A removable cutting head has a small crank that must line up with a drive shaft in the machine behind it. This part holds the crank's two bearings and centres the head. Lengths count rearward from the front face of the machine's front plate.

- Head's base: 10 mm thick, from −10 to 0 mm, with a 24 mm bore.
- Front plate: a 27 mm bore. From 4.5 mm on, another part fills it.
- Bearings: two flanged ones, 10 × 19 × 5 mm with a flange of 21 × 1 mm. Their outer faces stand at −26 and 4 mm.
- A slide rail ahead of the base comes within 14 mm of the crank's axis.
- Load: two links act on the crank with 700 N each, in opposite directions, 12 mm ahead of the front bearing's face.
- The head is taken off often for cleaning, and sees oil and copper dust.
- Yearly need: 500.

One sleeve does both jobs, so the crank's bearings and the centring collar share one axis. Seat and bore are turned in one chucking, from free-cutting steel.

The 19 mm bore runs straight through its 28 mm length, and each bearing's flange stops on an end face. That puts the bearings' middles 25 mm apart. The links' forces oppose each other, so they mostly cancel at the bearings.

The sleeve goes into the base from behind. Its front part is 23.7 mm and slips through the 24 mm bore; only the last 10 mm, at 24.015 mm, is pressed. The front bearing lies well ahead of that fit, and the rear one is mostly inside the collar, so pressing barely squeezes their seats.

The collar is 26.98 mm across, 0.02 mm under the plate's bore, and 3 mm long. With the bearing's flange it ends at 4 mm, 0.5 mm short of the next part. The nose passes the rail by 2 mm.

The part in FreeCAD (millimetres):

```python
"""Crank sleeve. Holds the crank's bearings F6800; its collar is the cutter's pilot in the front plate"""

import FreeCAD as App
import Part
from FreeCAD import Vector

BEARINGS = {"688": (8, 16, 5), "694": (4, 11, 4), "F6800": (10, 19, 5), "6901": (12, 24, 6)}
BEARING_FLANGE_T = 1
SLIP = 0.02
SLEEVE_FIT = 0.015
LEAD_IN, CHAMFER, JOURNAL_RELIEF = 0.3, 0.5, 0.3
ROLLER_SEAT_D = BEARINGS["F6800"][1]
CUTTER_BASE_T = 10
SLEEVE_D = 24
SLEEVE_FRONT = -26
SLEEVE_BACK = 4
PILOT_D = 27


def half_section(*corners):
    """What a turned piece is revolved from: corners (diameter, z)."""
    points = [Vector(d / 2, 0, z) for d, z in corners]
    return Part.Face(Part.makePolygon(points + points[:1]))


def bore(d, back, front):
    """Reamed or bored through, with a lead-in at each end."""
    return [(d + 2 * LEAD_IN, back), (d, back - LEAD_IN), (d, front + LEAD_IN), (d + 2 * LEAD_IN, front)]


def shaft_end(d, z, way):
    """Corners of a chamfered end, in rising z; way is 1 at the upper end."""
    return [(d, z - way * CHAMFER), (d - 2 * CHAMFER, z)][::way]


front, back, seat, nose = SLEEVE_FRONT + BEARING_FLANGE_T, SLEEVE_BACK - BEARING_FLANGE_T, SLEEVE_D + SLEEVE_FIT, SLEEVE_D - JOURNAL_RELIEF
profile = half_section(*shaft_end(nose, front, -1), (nose, -CUTTER_BASE_T - 1), (seat, -CUTTER_BASE_T), (seat, 0), (PILOT_D - SLIP, 0),
                       *shaft_end(PILOT_D - SLIP, back, 1), *bore(ROLLER_SEAT_D, back, front))

result = profile.revolve(Vector(0, 0, 0), Vector(0, 0, 1), 360)
Part.show(result)
```
